Background: a 1 mm tool is nickel-plated in a small cup, with fresh electrolyte fed in above it. The flow has to be led closely down along the tool.

Requirements, with heights from the cup's base:
- The cup's rim is at 72. Its bore is 30 mm down to a step at 60, and 28 mm below it.
- Electrolyte enters through the wall at 67; keep that port clear.
- The tool comes down on the axis to 50.5. The 4.4 mm collet that holds it stops at 70.5.
- A ring of loose anode beads lies below, its top at 53.5. The beads must not ride up.
- The anode's lead, 1.5 mm thick, rises 10.5 mm from the axis.
- No tools to remove it; no metal in the bath.
- Five a year.

With a cone above a narrow throat, nearly everything fed in at the wall has to pass the tool. The cone narrows from 24 to 4 mm over 7 mm; the throat goes on for 2.2 mm and leaves at least 1.5 mm round the tool.

Acetal insulates, withstands the bath and turns cleanly. Plug, rim and throat are turned first, then the cone from the other end.

A rim of 29.6 mm rests on the cup's step and ends at height 63, below the feed port. Beneath it, the plug is 27.8 mm across, only 0.1 mm from the bore on each side, so it centres the throat and lets little liquid past. Its lower edge is bevelled for easy entry. The plug ends at 53.8, just 0.3 mm above the beads, and keeps them down. A 1.6 mm hole guides the anode's lead up through it. The funnel sits loose, but its top lies 9 mm below the cup's rim with 0.2 mm round it: without grips, fingers slip out of the smooth cone, and only the anode's lead is left to pull on. So it has two M3 holes, tapped 6 mm deep from the top of the rim, 11.5 mm either side of the axis and square to the lead's hole; PEEK cap screws M3 x 16, turned in to the end of the thread, put their heads at 73 to 76, just above the cup, as grips. The holes cut 2 mm into the cone's mouth, so they are drilled and tapped in the flat top before the cone is turned; 4.6 mm of full thread is left.

The part in build123d (millimetres):

```python
"""Funnel. Z = 0 is the underside of its rim, which lies on the cup's step at height 60."""

from build123d import *

UP = (0, 0, 1)
DOWN = (0, 0, -1)
ORIGIN = (0, 0, 0)
CUT = Mode.SUBTRACT
STANDING = (Align.CENTER, Align.CENTER, Align.MIN)
CUP_MOUTH = 30
CUP_BORE = 28
CUP_PLAY = 0.2
FUNNEL_RIM, FUNNEL_PLUG, FUNNEL_MOUTH, FUNNEL_THROAT, FUNNEL_CONE = 3, 6.2, 24, 4, 7
ANODE_LEAD_HOLE = 1.6
ANODE_LEAD_X = 10.5
GRIP_Y, GRIP_THREAD = 11.5, 6  # M3 holes for two PEEK screws, by which it is lifted out


def turned(profile, axis=Axis.Z, mode=Mode.ADD):
    """Revolves (radius, station) corners about Z or X."""
    with BuildSketch(Plane.XZ, mode=Mode.PRIVATE) as half:
        Polygon(*(p if axis == Axis.Z else p[::-1] for p in profile), align=None)
    revolve(half.sketch, axis, mode=mode)


def facing(point, way):
    return Plane(point, z_dir=way).location


def pegs(d, length, points=(ORIGIN,), way=UP, mode=Mode.ADD):
    with Locations(*(facing(p, way) for p in points)):
        Cylinder(d / 2, length, align=STANDING, mode=mode)


def drilled(d, depth, points, way=DOWN):
    pegs(d, depth, points, way, CUT)


plug, rim = (CUP_BORE - CUP_PLAY) / 2, (CUP_MOUTH - 2 * CUP_PLAY) / 2
with BuildPart() as p:
    turned([(FUNNEL_THROAT / 2, -FUNNEL_PLUG), (plug - 0.5, -FUNNEL_PLUG), (plug, 1 - FUNNEL_PLUG), (plug, 0), (rim, 0),
            (rim, FUNNEL_RIM), (FUNNEL_MOUTH / 2, FUNNEL_RIM), (FUNNEL_THROAT / 2, FUNNEL_RIM - FUNNEL_CONE)])
    drilled(ANODE_LEAD_HOLE, FUNNEL_PLUG + FUNNEL_RIM, [(ANODE_LEAD_X, 0, FUNNEL_RIM)])
    grips = [(0, y, FUNNEL_RIM) for y in (-GRIP_Y, GRIP_Y)]
    drilled(3, GRIP_THREAD, grips)  # thread, drawn at its nominal size
    drilled(2.5, GRIP_THREAD + 1.5, grips)  # tap drill

result = p.part
```
